On a small drone each propeller is driven by two flats on the motor's seat, so its own torque can't tighten anything. This part holds it down.

- It sits on the propeller's hub, 18 mm in diameter; the hub's top face is the datum, z = 0.
- An M6 stud stands 8.5 mm above that face.
- The thread is an ISO 7040 M6 lock nut, 10 mm across flats. Its hexagon is 5.2 mm high and its round crown ends at 8 mm at most. The nut stays in the part for good, flush with z = 0.
- The propeller pulls up to 10 N along the axis and turns at up to 9,500 rpm, so the part must run true.
- It is tightened and undone in the field with a plain thin rod.
- It must stay under the guard's edge, 33 mm above the hub.
- Thirty a year.

At 9,500 rpm balance matters most, so the outside and the bore are cut in one chucking from 6061-T6 bar and the part is parted off. The hexagon is broached afterwards on that bore.

The hexagon is 10.1 mm across flats and 5.5 mm deep, just over the nut's 5.2 mm; the nut is bonded in. Above it a 10.2 mm bore clears the crown and ends at 9.3 mm, 0.8 mm beyond the stud, so the stud can't bottom before the propeller is tight.

The nut's nylon ring is all that keeps the cap from working loose, and it grips less each time the cap is undone. The bonded nut can't be changed alone. Once the cap can be run down to the hub with the fingers, without the rod, it must be scrapped with its nut and a new one fitted before the next flight.

Outside it is a cone, from 17.5 mm at the hub to 13.5 mm at the top, 14 mm high with a 1 mm rounded edge. The thinnest side wall, at the hexagon's corners, is about 2.1 mm. The rod goes through a 2.5 mm cross hole at 11.5 mm, in the solid top above the bore. It runs right through, so it doesn't upset the balance.

The model, in build123d:

```python
"""Propeller cap. A cone over the propeller's lock nut, which is bonded in its hexagon."""

from build123d import *

CAP_D, CAP_TOP_D, CAP_H, CAP_EDGE = 17.5, 13.5, 14, 1
CAP_FLATS = 10.1
CAP_PILOT = 10.2
CAP_DRILL = 9.3
CAP_HEXAGON = 5.5
TOMMY_D, TOMMY_Z = 2.5, 11.5  # for the bar that tightens the cap

with BuildPart() as cap:
    with BuildSketch(Plane.XZ) as section:
        Polygon((CAP_PILOT / 2, 0), (CAP_D / 2, 0), (CAP_TOP_D / 2, CAP_H), (0, CAP_H), (0, CAP_DRILL), (CAP_PILOT / 2, CAP_DRILL), align=None)
        fillet(section.vertices().sort_by_distance((CAP_TOP_D / 2, CAP_H))[0], CAP_EDGE)
    revolve(axis=Axis.Z)
    with BuildSketch():
        RegularPolygon(CAP_FLATS / 2, 6, major_radius=False)
    extrude(amount=CAP_HEXAGON, mode=Mode.SUBTRACT)
    with Locations(Plane.XZ), Locations((0, TOMMY_Z)):
        Hole(TOMMY_D / 2)

result = cap.part
```
